Base of a 700 mm ball screw axis, 990 mm long, at most 12 kg. x runs from the motor end, y from the screw's plane, z from the machine bed.

- Bed: M6 screws at y ±95, x 45 to 945 every 100.
- Two rails, 15 wide: underside z 45, y ±80, M4 screws every 60 from x 15. Parallel within 0.02.
- Motor bracket, x 0 to 96, 108 wide, foot at z 10: M6 at x 14 and 86, y ±45; 6 mm dowels at x 48, y ±47.5.
- Tail support, last 18 mm, foot at z 10: at x 981, M6 at y ±45, dowels at y ±30.
- Two stop posts: feet 34 x 56, underside z 8, centred at x 115 and 916; M5 at x 117 and 914, y ±22.

The nut's housing sweeps down to z 15. Thrust is 2,700 N, 8.1 kN at peak. We make 300 a year, plus 300 of 540 mm that can share tooling. The fitter has no means of aligning rails.

Two lengths with the same cross-section call for one extrusion die. In 6063-T6 the section of about 3,730 mm² weighs 9.9 kg at 990 mm; steel would weigh 29 kg.

Two ribs, 18 mm wide, carry the rails, with a 10.5 mm floor between them and 14 mm flanges outside. Counterbores 6.5 mm deep sink the bed screws' heads and leave 7.5 mm under them.

An extruded face is too rough a guide for a rail, so the seats are milled. Each keeps a shoulder on its inner side, 2 mm high, and the fitter clamps the rail against it. Both shoulders, the rail threads and the dowel holes are cut in one set-up, which gives the 0.02 mm. The underside is milled flat before that, from stock left on the extrusion; otherwise the bed screws would pull its bow flat and tilt the seats.

Under the supports the floor is milled to 10 mm. The dowel holes stop inside it, so the dowels can't be pushed through to the bed. Seats 2.5 mm deep take the stop posts' feet by their edges. The front seat's edge toward the motor, which takes the blow, is 2 mm high, as it lies in the floor milled for the bracket.

The model, in build123d:

```python
"""Long base."""

from collections import namedtuple
from math import radians, tan
from build123d import *

M2, M4, M5, M6, M15 = 2, 4, 5, 6, 15
PITCH = {M2: 0.4, M4: 0.7, M5: 0.8, M6: 1, M15: 1}
CLEARANCE = {M4: 4.5, M5: 5.5, M6: 6.6}
COUNTERBORE = {M4: 8, M5: 9.5, M6: 11}
DRILL_POINT = 118
MOUTH = 0.3  # chamfer of tapped and reamed holes
DOWEL_DEPTH, DOWEL_DRILL, DOWEL_DRILL_DEPTH = 6.5, 5.8, 7.2
DOWEL_PRESS = 5.98
BASE_W, BASE_OVER_STROKE = 220, 290
FLANGE_T, FLANGE_EDGE_R = 14, 1.5
FLOOR_T = 10.5
RAIL_Y, SEAT_Z = 80, 45
RIB_W, ROOT_R = 18, 3
SHOULDER_H = 2  # each rail lies against a shoulder; both are cut in one set-up, parallel within 0.02. The master is at +y
PAD_Z, PAD_W, PAD_R, PAD_OVER = 10, 120, 12, 4  # milled pads under bracket and tail support
FOOT_Y, FOOT_BORE_DEPTH = 95, 6.5  # for ISO 4762 M6
RAIL_W = 15
RAIL_PITCH = 60
RAIL_TAP_DEPTH = 11
RIB_OUT = RAIL_Y + RAIL_W / 2
RIB_IN = RIB_OUT - RIB_W
SHOULDER_Y = RAIL_Y - RAIL_W / 2
NUT_L = 40
NUT_FLANGE_T = 11
BRACKET_L = 96
BRACKET_SCREW_X, SUPPORT_SCREW_Y = (14, 86), 45
BRACKET_DOWEL_Y, TAIL_DOWEL_Y = 47.5, 30
TAIL_T = 18
FRONT_STOP_X, OVERTRAVEL = 132, 8
POST_FOOT_L = 34
POST_FOOT_W = 56
POST_FOOT_R = 5
POST_SEAT_DEPTH, POST_SEAT_PLAY = 2.5, 0.1
POST_SCREW_X = 15
POST_SCREW_Y = 22
POST_Z = FLOOR_T - POST_SEAT_DEPTH
Module = namedtuple("Module", "name stroke place carriage_x nut_shift feet nipples_out")
LONG = Module("Long", 700, Pos(-53, 265) * Rot(Z=-1), 443, 0, tuple(range(45, 946, 100)), True)


def base_length(m):
    return m.stroke + BASE_OVER_STROKE


def rail_holes(m):
    spans = (base_length(m) - RAIL_W) // RAIL_PITCH
    first = (base_length(m) - spans * RAIL_PITCH) / 2
    return [first + k * RAIL_PITCH for k in range(spans + 1)]


def rail_screws(m):
    return [(x, y) for y in (-RAIL_Y, RAIL_Y) for x in rail_holes(m)]


def foot_holes(m):
    return [(x, y) for y in (-FOOT_Y, FOOT_Y) for x in m.feet]


def tail_x(m):
    return base_length(m) - TAIL_T


def rear_stop_x(m):
    return FRONT_STOP_X + NUT_FLANGE_T + NUT_L + m.stroke + 2 * OVERTRAVEL


def stop_faces(m):
    """The middle of each bumper's struck face, with x pointing into the bumper."""
    return [Pos(FRONT_STOP_X, 0) * Rot(Z=180), Pos(rear_stop_x(m), 0)]


def at_stops(m, spots):
    return [tuple((face * Pos(*spot)).position)[:2] for face in stop_faces(m) for spot in spots]


def post_seats(m):
    return at_stops(m, [(POST_FOOT_L / 2, 0)])


def post_screws(m):
    return at_stops(m, POST_SCREWS)


POST_SCREWS = [(POST_SCREW_X, side * POST_SCREW_Y) for side in (-1, 1)]
BRACKET_SCREWS = [(x, y) for x in BRACKET_SCREW_X for y in (-SUPPORT_SCREW_Y, SUPPORT_SCREW_Y)]
TAIL_SCREWS = [(TAIL_T / 2, side * SUPPORT_SCREW_Y) for side in (-1, 1)]
BRACKET_DOWELS = [(BRACKET_L / 2, side * BRACKET_DOWEL_Y) for side in (-1, 1)]
TAIL_DOWELS = [(TAIL_T / 2, side * TAIL_DOWEL_Y) for side in (-1, 1)]


def support_screws(m):
    return BRACKET_SCREWS + [(tail_x(m) + x, y) for x, y in TAIL_SCREWS]


def support_dowels(m):
    return BRACKET_DOWELS + [(tail_x(m) + x, y) for x, y in TAIL_DOWELS]


def point_length(d):
    return d / 2 / tan(radians(DRILL_POINT / 2))


def drill_depth(size, tap_depth):
    return tap_depth + 3 * PITCH[size]


def turned(*profile):
    """A solid of revolution about z from (radius, z) corners."""
    with BuildPart(mode=Mode.PRIVATE) as solid:
        with BuildSketch(Plane.XZ):
            Polygon(*profile, align=None)
        revolve(axis=Axis.Z)
    return solid.part


def blind_hole(d, depth, pilot, pilot_depth):
    """A tapped or reamed hole with its chamfer, and the drilled hole and point below it."""
    return turned((0, 0), (0, -pilot_depth - point_length(pilot)), (pilot / 2, -pilot_depth), (pilot / 2, -depth),
                  (d / 2, -depth), (d / 2, -MOUTH), (d / 2 + MOUTH, 0))


def tapped_hole(size, depth, drilled=None):
    return blind_hole(size, depth, size - PITCH[size], drilled or drill_depth(size, depth))


def dowel_hole(d):
    return blind_hole(d, DOWEL_DEPTH, DOWEL_DRILL, DOWEL_DRILL_DEPTH)


def stepped_bore(*steps):
    """Bores in line, as (diameter, depth, chamfer) from the widest on."""
    profile, top = [(0, 0)], 0
    for d, depth, lead_in in steps:
        profile += [(d / 2 + lead_in, -top)] * bool(lead_in) + [(d / 2, -top - lead_in), (d / 2, -depth)]
        top = depth
    return turned(*profile[::-1], (0, -top))


def cut_holes(hole, plane, spots=((0, 0),)):
    with Locations(*[Location(plane) * Pos(*spot) for spot in spots]):
        add(hole, mode=Mode.SUBTRACT)


def top_at(z):
    return Plane.XY.offset(z)


def base_section(stock=0):
    """Corners (y, z, radius) of the extrusion, with stock on the underside."""
    top = SEAT_Z + SHOULDER_H
    half = [(BASE_W / 2, -stock, 0), (BASE_W / 2, FLANGE_T, FLANGE_EDGE_R), (RIB_OUT, FLANGE_T, ROOT_R),
            (RIB_OUT, top, 0), (RIB_IN, top, 0), (RIB_IN, FLOOR_T, ROOT_R)]
    return half + [(-y, z, r) for y, z, r in half[::-1]]


m = LONG

length = base_length(m)
with BuildPart() as base:
    with BuildSketch(Plane.YZ) as section:
        Polygon(*[(y, z) for y, z, _ in base_section()], align=None)
        for y, z, r in base_section():
            if r:
                fillet(section.vertices().sort_by_distance((y, z, 0))[0], r)
    extrude(amount=length)
    # rail seats and their shoulders
    with BuildSketch(top_at(SEAT_Z)):
        for side in (-1, 1):
            with Locations((length / 2, side * (SHOULDER_Y + RIB_W / 2))):
                Rectangle(length, RIB_W)
    extrude(amount=SHOULDER_H, mode=Mode.SUBTRACT)
    # pads, open to both ends
    with BuildSketch(top_at(PAD_Z)):
        RectangleRounded(2 * (BRACKET_L + PAD_OVER), PAD_W, PAD_R)
        with Locations((length, 0)):
            RectangleRounded(2 * (TAIL_T + PAD_OVER), PAD_W, PAD_R)
    extrude(amount=FLOOR_T - PAD_Z, mode=Mode.SUBTRACT)
    # seats of the bumper posts
    with BuildSketch(top_at(POST_Z)):
        with Locations(*post_seats(m)):
            RectangleRounded(POST_FOOT_L + 2 * POST_SEAT_PLAY, POST_FOOT_W + 2 * POST_SEAT_PLAY, POST_FOOT_R + POST_SEAT_PLAY)
    extrude(amount=POST_SEAT_DEPTH, mode=Mode.SUBTRACT)
    cut_holes(tapped_hole(M4, RAIL_TAP_DEPTH), top_at(SEAT_Z), rail_screws(m))
    cut_holes(stepped_bore((M6, PAD_Z, MOUTH)), top_at(PAD_Z), support_screws(m))
    cut_holes(dowel_hole(DOWEL_PRESS), top_at(PAD_Z), support_dowels(m))
    cut_holes(stepped_bore((M5, POST_Z, MOUTH)), top_at(POST_Z), post_screws(m))
    with Locations(*[(x, y, FLANGE_T) for x, y in foot_holes(m)]):
        CounterBoreHole(CLEARANCE[M6] / 2, COUNTERBORE[M6] / 2, FOOT_BORE_DEPTH, FLANGE_T)

result = base.part
```
